- Earths the frame of a draw-out breaker while it slides 50 in its cradle.
- Datum: the case's front face, its underside, and the strap's centreline seen from the front.
- Front: a steel foot stands 4 ahead of the case. Two M6 screws, 83 up, on the centreline and 15 to the left. The left one is the earth bond, with a washer 14 across.
- Back: the case ends 129 behind its front; one M5 screw, 14 up.
- Below: three sprung fingers press up with 45 N in all. Their line of contact runs from 16 to 66 behind the front.
- The cover leaves a passage 32 wide at the front lower edge.
- Fault: 39 kA for 70 ms, from 40 °C.
- Indoors, greased. 3,000 a year.

The fault decides the section. In 30 x 2 = 60 mm², 39 kA is 650 A/mm², which in 70 ms adds about 215 K. A width of 30 also passes the 32 opening.

Three fingers don't hold that fault. At its peak, about 82 kA, each of the three carries 27 kA, which throws a point contact apart with about 300 N, against 15 N of spring: they lift and burn. So the designer of the cradle's fingers is asked for thirty of 6 N instead, in three rows of ten, 25 apart: the first on the brief's line of contact, the others behind it. Each needs 2 mm² of copper, to match the strap's 60. Each then carries 2.7 kA, a tenth as much, and is thrown off with a hundredth of the force, about 3 N. The other 3 N are for fingers that take more than their share. The breaker's weight must hold down their 180 N.

One strip, bent twice at an inside radius of 2, does the whole job. It rises in front to the steel foot, runs flat under the case and turns up behind. The three rows slide between 16 and 116 behind the case's front. The flat part reaches past both ends of that, from 2 ahead of the front to 127 behind it, so over their 50 the fingers never meet a bend or a screw head. When the breaker is drawn right out they run off over the rear bend, whose outside radius of 4 leads them on again.

At the top of the front leg the strip widens to 24 on the left. That gives the bond its own 6.6 hole, with 9 of copper beyond its centre for the washer. The other 6.6 hole shares a screw that holds the foot, and a 5.5 hole fixes the tail.

It is laser cut, bent and then plated all over with 5 µm of silver. Tin, the cheaper finish, won't do: the fault takes the strap from 40 to 255 °C and tin melts at 232 °C, so the fingers, tinned too, could solder themselves to it. Silver melts at 962 °C. The fingers' designer is asked for the same 5 µm on them.

The part in CadQuery (millimetres):

```python
"""Earth strap. A screw of its own bonds it to the steel foot. It runs under the case, where the cradle's sprung fingers slide on it.
Once bent, it is plated all over with 5 µm of silver; a fault would melt tin.
x = 0 is the strap's centreline, y = 126 the case's front face and z = 46 its underside; y runs to the back, z up."""

import cadquery as cq

POLE_PITCH = 115
PARTITIONS = tuple(k * POLE_PITCH for k in (-1.5, -0.5, 0.5, 1.5))
EARTH_X, EARTH_WIDE, STRAP_T, STRAP_SCREW_Z = PARTITIONS[1], 30, 2, 60  # 60 mm2 of copper bear 39 kA for 70 ms
BOND_X = EARTH_X - 15
BOND_EDGE = 9
CASE_FRONT = 126
CASE_BACK = 255
CASE_LOW = 46
PLATE_T = 4
PLATE_SCREW_Z = (129, 268)

front, low, back = CASE_FRONT - PLATE_T - STRAP_T / 2, CASE_LOW - STRAP_T / 2, CASE_BACK + STRAP_T / 2
half = STRAP_T / 2
front_top, back_top = PLATE_SCREW_Z[0] + 9, STRAP_SCREW_Z + 8
inside, outside = STRAP_T, 2 * STRAP_T  # bend radii

# The bent strip, seen from the side
strap = (
    cq.Workplane("YZ", origin=(-EARTH_WIDE / 2, 0, 0))
    .moveTo(front - half, front_top)
    .lineTo(front - half, low - half + outside)
    .tangentArcPoint((front - half + outside, low - half), relative=False)
    .lineTo(back + half - outside, low - half)
    .tangentArcPoint((back + half, low - half + outside), relative=False)
    .lineTo(back + half, back_top)
    .lineTo(back - half, back_top)
    .lineTo(back - half, low + half + inside)
    .tangentArcPoint((back - half - inside, low + half), relative=False)
    .lineTo(front + half + inside, low + half)
    .tangentArcPoint((front + half, low + half + inside), relative=False)
    .lineTo(front + half, front_top)
    .close()
    .extrude(EARTH_WIDE)
)

# The ear that reaches the bonding screw
ear = EARTH_X - BOND_X + BOND_EDGE
strap = strap.union(
    cq.Workplane("XY", origin=(-ear / 2, front, PLATE_SCREW_Z[0])).box(ear, STRAP_T, 18)
)

# Screw holes in the front and back legs
strap = strap.cut(
    cq.Workplane("XZ", origin=(0, front + STRAP_T, 0))
    .pushPoints([(0, PLATE_SCREW_Z[0]), (BOND_X - EARTH_X, PLATE_SCREW_Z[0])])
    .circle(6.6 / 2)
    .extrude(2 * STRAP_T)
)
strap = strap.cut(
    cq.Workplane("XZ", origin=(0, back + STRAP_T, 0))
    .center(0, STRAP_SCREW_Z)
    .circle(5.5 / 2)
    .extrude(2 * STRAP_T)
)

result = strap
```
